- Makes two discs orbit in opposite phase; driven by a gear at one end.
- Heights are from the plane between the discs, positive toward the gear.
- Roller sets, 24 mm inside, 10 mm wide, rollers 8 mm long, at +5 and -5. Their centres lie 1.25 mm off the axis, on opposite sides. The rollers run directly on this part.
- Washers, 15.2 mm bore, 1 mm thick, from ±10 outward.
- Taper bearing cones, 15 mm bore, 11 mm wide, from ±11 outward, fitted from both ends.
- Gear: 7 mm wide, from +30.5 to +37.5; hub with ten involute grooves, module 1.25, shift +1, 12.8 mm bore; held by 14 × 1 shaft circlips.
- The arm's face closes the room at +43.
- 7 N m through the gear and 3.3 kN on each bearing at 600 rpm; five times both in emergencies.
- Two per reducer, 10,000 a year. Both shafts must run in the same phase.

Rollers that run on the shaft need a hard skin, and shock loads need a tough core: 16MnCr5, forged, carburised and ground.

The two 24 mm eccentrics are 9.5 mm wide, with a 1 mm gap between them where the grinding wheel runs out. Round grooves beside them do the same for the 15.015 mm journals. 

The spline's ten teeth have tips at 14 mm. That is the shaft size for the circlips, and it lets the 15 mm cones pass over. Its teeth are 0.02 mm thicker than the hub's grooves, so the gear is pressed on without play. Below the spline an 11.5 mm waist gives the hob room to run out; at 35 N m it is twisted to 117 MPa.

One eccentric, a spline tooth and a dot on the end face lie on one line, which keeps both shafts in phase. The shaft ends 1 mm short of the arm.

The model, in build123d:

```python
"""Crankshaft, from its rear end up to the gear's end: the brief's plane between the discs is at z = 22.

STAGE_Z, STAGE_LOW, STAGE_HIGH, GEAR_LOW and CRANK_LOW are counted from the reducer's rear face, 33 mm below that plane.
"""

import math
from build123d import *

LEAD = 0.5  # chamfer of bores, holes and shaft ends
BREAK = 0.3  # chamfer of small edges
DRILL_POINT = 140
THROW = 1.25
STAGE_Z, STAGE_W = 33, 20  # middle and width of the room between the main bearings
STAGE_LOW, STAGE_HIGH = STAGE_Z - STAGE_W / 2, STAGE_Z + STAGE_W / 2
TAPER_BORE = 15
CONE_W = 11
WASHER_T = 1
CLIP_GROOVE_D = 13.4
CLIP_SLOT = 1.1
CLIP_LAND = 0.9
PRESSURE_ANGLE = 20
GEAR_LOW, GEAR_W = 63.5, 7
SPLINE_TEETH, SPLINE_MODULE, SPLINE_SHIFT, SPLINE_D = 10, 1.25, 1, 14  # stub involute teeth; their tips are the shaft of the DIN 471 14 x 1 circlips
CRANK_LOW = STAGE_LOW - WASHER_T - CONE_W
CRANK_L = 64
JOURNAL_D = TAPER_BORE + 0.015  # 15 m5
ECCENTRIC_D, ECCENTRIC_W, NECK_D = 24, 9.5, 20
RELIEF_R, RELIEF_DEPTH = 0.5, 0.3  # round grooves where the grinding wheel runs out
CAM_LOW, CAM_HIGH = STAGE_LOW - CRANK_LOW, STAGE_HIGH - CRANK_LOW
CLIP_GROOVES = (GEAR_LOW - CLIP_SLOT - CRANK_LOW, GEAR_LOW + GEAR_W - CRANK_LOW)  # lower faces of the two grooves, below and above the gear
SPLINE_LOW = CLIP_GROOVES[0] - CLIP_LAND
WAIST_D, WAIST_L, HOB_ROOM = 11.5, 3.5, 8.5  # below the spline, where the hob runs out
JOURNAL_HIGH = SPLINE_LOW - HOB_ROOM
RELIEFS = [(TAPER_BORE / 2 - RELIEF_DEPTH, CAM_LOW - RELIEF_R), (NECK_D / 2, (CAM_LOW + CAM_HIGH) / 2),
           (TAPER_BORE / 2 - RELIEF_DEPTH, CAM_HIGH + RELIEF_R), (WAIST_D / 2, SPLINE_LOW - RELIEF_R)]
CENTRE_HOLE_D, CENTRE_CONE_D, CENTRE_HOLE_DEPTH = 2, 4.25, 4.5  # DIN 332 A
TIMING_R, TIMING_D = 5, 1.2


def polar(radius, angle):
    return radius * math.cos(math.radians(angle)), radius * math.sin(math.radians(angle))


def point_length(d, angle=DRILL_POINT):
    return d / 2 / math.tan(math.radians(angle / 2))


def turned(outline):
    """A solid of revolution about z. Each corner is (radius, z) or (radius, z, chamfer)."""
    with BuildPart(mode=Mode.PRIVATE) as body:
        with BuildSketch(Plane.XZ) as section:
            Polygon(*chamfered(outline), align=None)
        revolve(section.sketch, Axis.Z)
    return body.part


def chamfered(outline):
    """The outline's points, with each chamfer cut off its corner."""
    points = []
    for k, corner in enumerate(outline):
        if len(corner) == 2:
            points.append(corner)
            continue
        for other in (outline[k - 1], outline[(k + 1) % len(outline)]):
            share = corner[2] / math.dist(corner[:2], other[:2])
            points.append((corner[0] + share * (other[0] - corner[0]), corner[1] + share * (other[1] - corner[1])))
    return points


def bore(d, mouth, end, lead=LEAD, far_lead=0.0, point=False):
    """The room of a hole along z, from its chamfered mouth to a floor, a drill's point or a second mouth."""
    r, way = d / 2, math.copysign(1, end - mouth)
    near = [(r + lead, mouth), (r, mouth + way * lead)] if lead else [(r, mouth)]
    far = [(r, end - way * far_lead), (r + far_lead, end)] if far_lead else [(r, end)]
    return turned([(0, mouth), *near, *far, (0, end + way * point * point_length(d))])


def tooth_half_angle(radius, teeth, module, shift, thinner):
    """Half the angle that an involute tooth takes at that radius."""
    pressure = math.radians(PRESSURE_ANGLE)
    there = math.acos(min(1, module * teeth / 2 * math.cos(pressure) / radius))
    at_pitch = (math.pi / 2 + 2 * shift * math.tan(pressure) - thinner / module) / teeth
    return math.degrees(at_pitch + math.tan(pressure) - pressure - math.tan(there) + there)


def hobbed_outline(teeth, module, shift, tip_d, backlash):
    """Involute teeth, the first on +x, with round roots."""
    root = module * (teeth / 2 - 1.25 + shift)
    form = max(module * teeth / 2 * math.cos(math.radians(PRESSURE_ANGLE)), root + 0.35 * module)
    flank = [(r, tooth_half_angle(r, teeth, module, shift, backlash)) for r in (form, (form + tip_d / 2) / 2, tip_d / 2)]
    pitch = 360 / teeth
    gap = pitch / 2 - flank[0][1]
    with BuildSketch(mode=Mode.PRIVATE) as outline:
        with BuildLine():
            for at in (k * pitch for k in range(teeth)):
                ThreePointArc(*[polar(r, at - half) for r, half in flank])
                ThreePointArc(*[polar(tip_d / 2, at + way * flank[2][1]) for way in (-1, 0, 1)])
                ThreePointArc(*[polar(r, at + half) for r, half in flank[::-1]])
                Spline(*[polar(root + rise * (form - root), at + pitch / 2 + across * gap) for across, rise in ((-1, 1), (-0.72, 0.25), (0, 0), (0.72, 0.25), (1, 1))])
        make_face()
    return outline.sketch


journal, waist, spline, neck = JOURNAL_D / 2, WAIST_D / 2, SPLINE_D / 2, NECK_D / 2 + RELIEF_R
with BuildPart() as crank:
    add(turned([(0, 0), (journal, 0, LEAD), (journal, CAM_LOW), (neck, CAM_LOW), (neck, CAM_HIGH), (journal, CAM_HIGH), (journal, JOURNAL_HIGH),
                (waist, SPLINE_LOW - WAIST_L), (waist, SPLINE_LOW - RELIEF_R), (spline, SPLINE_LOW - RELIEF_R), (spline, CRANK_L, LEAD), (0, CRANK_L)]))
    with Locations((-THROW, 0, CAM_LOW), (THROW, 0, CAM_HIGH - ECCENTRIC_W)):
        add(turned([(0, 0), (ECCENTRIC_D / 2, 0, BREAK), (ECCENTRIC_D / 2, ECCENTRIC_W, BREAK), (0, ECCENTRIC_W)]))
    with BuildSketch(Plane.XZ):
        for floor, z in RELIEFS:
            with Locations((floor + ECCENTRIC_D / 4, z)):
                SlotOverall(ECCENTRIC_D / 2, 2 * RELIEF_R)
    revolve(axis=Axis.Z, mode=Mode.SUBTRACT)
    with BuildSketch(Plane.XY.offset(SPLINE_LOW - RELIEF_R)):
        Circle(SPLINE_D)
        add(hobbed_outline(SPLINE_TEETH, SPLINE_MODULE, SPLINE_SHIFT, JOURNAL_D, 0), mode=Mode.SUBTRACT)
    extrude(amount=CRANK_L, mode=Mode.SUBTRACT)
    for low in CLIP_GROOVES:
        add(turned([(CLIP_GROOVE_D / 2, low), (SPLINE_D, low), (SPLINE_D, low + CLIP_SLOT), (CLIP_GROOVE_D / 2, low + CLIP_SLOT)]), mode=Mode.SUBTRACT)
    cone = point_length(CENTRE_CONE_D - CENTRE_HOLE_D, 60)
    for end, way in ((0, 1), (CRANK_L, -1)):
        add(turned([(0, end), (CENTRE_CONE_D / 2, end), (CENTRE_HOLE_D / 2, end + way * cone), (CENTRE_HOLE_D / 2, end + way * CENTRE_HOLE_DEPTH),
                    (0, end + way * (CENTRE_HOLE_DEPTH + point_length(CENTRE_HOLE_D)))]), mode=Mode.SUBTRACT)
    with Locations((TIMING_R, 0)):
        add(bore(TIMING_D, CRANK_L, CRANK_L - BREAK, 0, point=True), mode=Mode.SUBTRACT)

result = crank.part
```
